In the left cheek of a robot's hand, one piece has two jobs: it is the pin on which the cheek turns, and it houses a gear shaft on the same axis. Levels are in mm from the hand's middle plane. The cheek has a 68 mm bore from 65 to 81, then a 90 mm recess that this piece may fill up to 85. A 65 × 90 × 13 bearing sits on the piece from 41, with a seal lip for 68 mm from 55 to 62. Inside, two 25 × 52 × 15 bearings stand at 42 and 70, with a 1.5 mm spring washer under the first. A 3 mm plate on the piece's outer end, under the heads of the piece's own screws, keeps them in. The shaft's 42.5 mm gear enters from the outer end. An idler gear covers the recess on one side from level 89. Up to 6 kN acts radially when standing. Grease must not leak; 400 a year.

Everything here must be concentric, so I turn one flanged sleeve from hollow 42CrMo4 bar and grind its seats. Ground steel gives the seal lip a smooth track.

Outside, 65 mm carries the hand's bearing and steps up at 54.5 to 68 mm, which serves both as seal track and as the fit in the cheek. That step has a long lead-in so the lip isn't cut. Inside, a 52 mm bore takes both shaft bearings and leaves a 6.5 mm wall. It ends at a lip with a 46 mm hole: the 42.5 mm gear passes, and the spring washer has a floor.

An O-ring groove at 71 to 74 closes the fit against grease. The flange is 89 mm across and 4 mm thick, with five holes for M5 screws on a 79 mm circle. A sixth would put its head under the idler gear.

The model, in OpenSCAD:

```openscad
// Cross cartridge.

$fn = 192;
eps = 0.01;

LEAD_IN = 0.5;
SEAL_LEAD = 2.5;   // length and angle of a lead-in that an O-ring or a lip passes, ISO 3601-2
TURNED_LEAD = 20;
END_FLOAT = 0.5;
PLAY = 0.04;       // comes off a spigot
FINE_FIT = 0.007;  // comes off the 65 mm seat, so that the bearing's inner ring slides on
CLEARANCE = 5.5;   // M5
POCKET_FLOOR = 85;
CHEEK_BEARING = 41;
CROSS_BEARING = 42;
WAVE_FITTED = 1.5;
CROSS_FLOOR = CROSS_BEARING - WAVE_FITTED;
CARTRIDGE_D = 68;
CARTRIDGE_ROOM = 90;
CARTRIDGE_SEAT = 81;
BEARING_6913 = [65, 90, 13];  // bore, outside diameter, width

THIN_GROOVE = [1.55, 3];  // depth, width
SCREW_PCD = 79;
SEAL_TRACK = CHEEK_BEARING + BEARING_6913[2] + END_FLOAT;
CARTRIDGE_START = 39;
GROOVE_START = 71;

seat_r = (BEARING_6913[0] - FINE_FIT) / 2;
spigot_r = (CARTRIDGE_D - PLAY / 2) / 2;
flange_r = (CARTRIDGE_ROOM - 1) / 2;
groove_r = CARTRIDGE_D / 2 - THIN_GROOVE[0];
shoulder_r = 46 / 2;
bore_r = 52 / 2;

module profile() {
    difference() {
        polygon([
            // outside
            [seat_r - LEAD_IN, CARTRIDGE_START],
            [seat_r, CARTRIDGE_START + LEAD_IN],
            [seat_r, SEAL_TRACK],
            [spigot_r - SEAL_LEAD * tan(TURNED_LEAD), SEAL_TRACK],
            [spigot_r, SEAL_TRACK + SEAL_LEAD],
            [spigot_r, CARTRIDGE_SEAT],
            [flange_r - LEAD_IN, CARTRIDGE_SEAT],
            [flange_r, CARTRIDGE_SEAT + LEAD_IN],
            [flange_r, POCKET_FLOOR - LEAD_IN],
            [flange_r - LEAD_IN, POCKET_FLOOR],
            // inside
            [bore_r + LEAD_IN, POCKET_FLOOR],
            [bore_r, POCKET_FLOOR - LEAD_IN],
            [bore_r, CROSS_FLOOR],
            [shoulder_r + LEAD_IN, CROSS_FLOOR],
            [shoulder_r, CROSS_FLOOR - LEAD_IN],
            [shoulder_r, CARTRIDGE_START + LEAD_IN],
            [shoulder_r + LEAD_IN, CARTRIDGE_START]
        ]);
        translate([groove_r, GROOVE_START])
            square([CARTRIDGE_D / 2, THIN_GROOVE[1]]);
    }
}

module screws() {
    for (k = [1 : 5])
        rotate([0, 0, 60 * k])
            translate([SCREW_PCD / 2, 0, CARTRIDGE_SEAT - 1])
                cylinder(d = CLEARANCE, h = POCKET_FLOOR - CARTRIDGE_SEAT + 1 + eps);
}

// holds the rear cross shaft, and is the pin on which the hand's left cheek turns
difference() {
    rotate_extrude() profile();
    screws();
}
```
